We need a short neck that carries a toy dog's nodding head on its body and lets four 0.8 mm wires through. All sizes run from the head's pivot, x forward and z up.

Below, a collar gives a seat 20.9 across with a 17 mm hole. The seat falls 16° toward the front and crosses the neck's axis (x = -4.9) at z = -14.8. Two body bosses, 4.6 across, come up through it at x = -4.9, y = ±7 to z = -14.2, and their 2 mm screws reach z = -10.2.

Above, the head's bracket stands at z = -4. Its two 2 mm screws come down on the same axes to z = -9.5. Its key, 1.6 thick, 18.2 wide and 2.4 deep, hangs at x = 0.

The head's opening, 22.6 wide and from x = -19.2 to 8, tilts 10° each way round the neck. A child may pull the head forward with 70 N at z = 11 for ten seconds, or pull an ear as hard, outward and 16.6° up, at 29.7 from the middle and z = 33.5. Yearly need: 200,000.

A tube does this job and leaves the middle free for the wires. I mould it in ABS, 20.6 across at the foot and 20.9 at the rim, with a wall that grows from about 1.7 at the foot to 2.1 at the rim. The foot is cut at the collar's slant. The mould parts at the flat rim, where the tube is widest outside, and one half forms the tube inside and out.

Inside stand two columns on the screw axes. Each has one 1.6 mm bore right through, 10.2 long, that serves both screws: 4.0 from below and 5.5 from above. Recesses of 5.2 in the foot take the body's bosses. Two notches in the rim, 1.66 wide, hold the bracket's key, so a pull on the head doesn't rest on its screws alone.

The 70 N pull tips the neck over its front edge with 70 × 28.7 = 2,000 N mm. The lower screws lie 10.25 behind that edge and take about 100 N each, or 6.5 MPa of shear over 2.4 mm of full thread. The pull at an ear is harder on them. It tips the neck over its side edge, at y = 10.3 and z = -14.8, with 67.1 × 48.3 - 20 × 19.4 = 2,850 N mm. The far screw, 17.3 from that edge, takes about 160 N and the near one 30 N, so the far thread sees 10.5 MPa, where ABS yields in shear at about 23. Both pulls must still be tested on first mouldings.

The model, in build123d:

```python
"""Neck."""

import math
from build123d import *

DRAFT, DEEP_DRAFT = 0.7, 1.3  # posts, ribs and bores
SIDES = (1, -1)  # left, right
PILOT_D = 1.6
BOSS_D = 4.4
COLLAR_AT = (19.2, 0, 55.1)
COLLAR_LEAN = 11
COLLAR_FLANGE = 1.0
NECK_D, NECK_X = 20.6, -4.9  # places run from the head's pivot, but COLLAR_AT and PIVOT from the dog's origin
NECK_WALL = 1.6
NECK_TOP = -4
NECK_PAD_Z = -14.2
NECK_SCREW_Y = 7
PIVOT = (23.7, 0, 71.1)
HEAD_LEAN = 5
BRACKET_PLATE = 1.6
BRACKET_KEY_DEEP = 2.4
HEAD = Pos(PIVOT) * Rot(Y=-HEAD_LEAN)
DECK = Plane(Pos(COLLAR_AT) * Rot(Y=COLLAR_LEAN))


def tan(degrees):
    return math.tan(math.radians(degrees))


def post(a, b, d, draft=DRAFT):
    """A round post or bore, d across at a, that grows by its draft toward b."""
    way = Vector(b) - Vector(a)
    plane = Plane(a, z_dir=way)
    return Solid.make_cone(d / 2, d / 2 + way.length * tan(draft), way.length, plane) if draft else Solid.make_cylinder(d / 2, way.length, plane)


def rib(x, y, z, along="Z", draft=DRAFT):
    """A rib or pocket between these limits, that grows by its draft from the first limit along its axis to the second."""
    k, spans, ends = "XYZ".index(along), (x, y, z), []
    (a0, a1), (b0, b1) = sorted(spans[k - 2]), sorted(spans[k - 1])
    for level in spans[k]:
        g = abs(level - spans[k][0]) * tan(draft)
        corners = [(level, a, b) for a, b in ((a0 - g, b0 - g), (a1 + g, b0 - g), (a1 + g, b1 + g), (a0 - g, b1 + g))]
        ends.append([c[-k:] + c[:-k] for c in corners])
    walls = [[ends[0][i - 1], ends[0][i], ends[1][i], ends[1][i - 1]] for i in range(4)]
    return Solid(Shell([Face(Wire.make_polygon(corners)) for corners in ends + walls])).fix()


def about(middle, size):
    return middle - size / 2, middle + size / 2


def above(plane, size=160):
    """Everything on the upper side of a plane."""
    return Solid.make_box(size, size, size / 2, Plane(plane.from_local_coords((-size / 2, -size / 2, 0)), plane.x_dir, plane.z_dir))


HEAD_DECK = Plane(HEAD.inverse() * Location(DECK))
NECK_SCREWS = [(NECK_X, s * NECK_SCREW_Y) for s in SIDES]


def key_notch():
    """Across the neck's rim, for the key under the bracket."""
    return rib(about(0, BRACKET_PLATE + 0.06), about(0, NECK_D + 2), (NECK_TOP - BRACKET_KEY_DEEP - 0.2, NECK_TOP + 1))


with BuildPart() as neck:
    add(post((NECK_X, 0, -20), (NECK_X, 0, NECK_TOP), NECK_D - 0.1))
    add(post((NECK_X, 0, -20), (NECK_X, 0, NECK_TOP), NECK_D - 2 * NECK_WALL, -DEEP_DRAFT), mode=Mode.SUBTRACT)
    add(above(HEAD_DECK.offset(COLLAR_FLANGE)), mode=Mode.INTERSECT)
    add([post((x, y, NECK_PAD_Z), (x, y, NECK_TOP), BOSS_D + 0.2) for x, y in NECK_SCREWS])
    add([post((x, y, -20), (x, y, NECK_PAD_Z), BOSS_D + 0.8, 0) for x, y in NECK_SCREWS], mode=Mode.SUBTRACT)
    add([post((x, y, -20), (x, y, NECK_TOP), PILOT_D, 0) for x, y in NECK_SCREWS] + [key_notch()], mode=Mode.SUBTRACT)

result = neck.part
```
